When a robot drives, its folded arm lies in a metal cradle. This pad keeps the two apart and stops the rattle.

- Cradle: a channel 22 mm deep front to back. Its floor is 12 mm above the datum (the cradle's foot) and 22 wide with 6 mm corners. Its sides open to 30 at a height of 24, where they end.
- Arm: an anodised tube, 50 mm across, its axis 53.1 mm above the datum when stowed. It slopes 5.4° along its length and lies 4.5° askew.
- The arm comes down from above and must settle without jamming. Its brakes hold it there, so a light pressure is enough.
- Outdoors: sun, rain, frost, mud.
- 40 a year.

The pad has to give, grip lightly and live outdoors, so it is EPDM. Its shape is the same all the way through, so it is cut from 12 mm sheet and glued in; forty a year would not pay for a mould.

The lower part copies the channel, 22 widening to 30, and wedges itself there. Above the cradle's rim it goes straight up, so that the tube meets rubber well before metal.

The saddle is a 50 mm arc centred 54.6 above the datum, 1.5 higher than the tube's axis. The arm therefore presses in by 1.5 mm, out of 17.6 mm of rubber beneath it. That is under a tenth: enough to stop a rattle, and little work for the motor.

The tube's slope makes only 1.1 mm of difference over the pad's 12 mm. The rubber takes that up, and the cut can stay square.

CAD program (CadQuery, mm):

```python
"""Rest pad, drawn lying on its side: x runs across the channel, y is the height above the cradle's foot, z goes through the sheet."""

import math
import cadquery as cq

RIM_Z = 306
GASKET_GAP = 2
DECK_T = 12
DECK_Z = RIM_Z + GASKET_GAP + DECK_T
PLINTH_H = 60
BASE = (284, 216, 45)
BASE_FLOOR_T = 8
BASE_Z = DECK_Z + PLINTH_H + BASE_FLOOR_T
TURRET_AT = (31, -445)
SHOULDER_Z = 518
REST_AT = (-30.5, -299)
REST_PAD_T = 12
REST_SQUEEZE = 1.5
YAW = -4.5
SHOULDER_RISE = 5.4
LARGE_OFFSET = 45
LARGE_TUBE = 50


def polar(r, angle):
    return r * math.cos(math.radians(angle)), r * math.sin(math.radians(angle))


def swing(point, angle):
    """A point (x, y) turned about the origin."""
    return polar(math.hypot(*point), math.degrees(math.atan2(point[1], point[0])) + angle)


along = swing((REST_AT[0] - TURRET_AT[0], REST_AT[1] - TURRET_AT[1]), -YAW)[1]
run, rise = polar(1, SHOULDER_RISE)
tube_y = SHOULDER_Z + (along * rise - LARGE_OFFSET) / run + REST_SQUEEZE - BASE_Z - BASE[2]

tube = cq.Workplane("XY").center(0, tube_y).circle(LARGE_TUBE / 2).extrude(REST_PAD_T)
pad = (
    cq.Workplane("XY")
    .polyline([(-11, 12), (11, 12), (15, 24), (15, 40), (-15, 40), (-15, 24)])
    .close()
    .extrude(REST_PAD_T)
    .edges("|Z")
    .edges("<Y")
    .fillet(6)
    .cut(tube)
)

result = pad
```
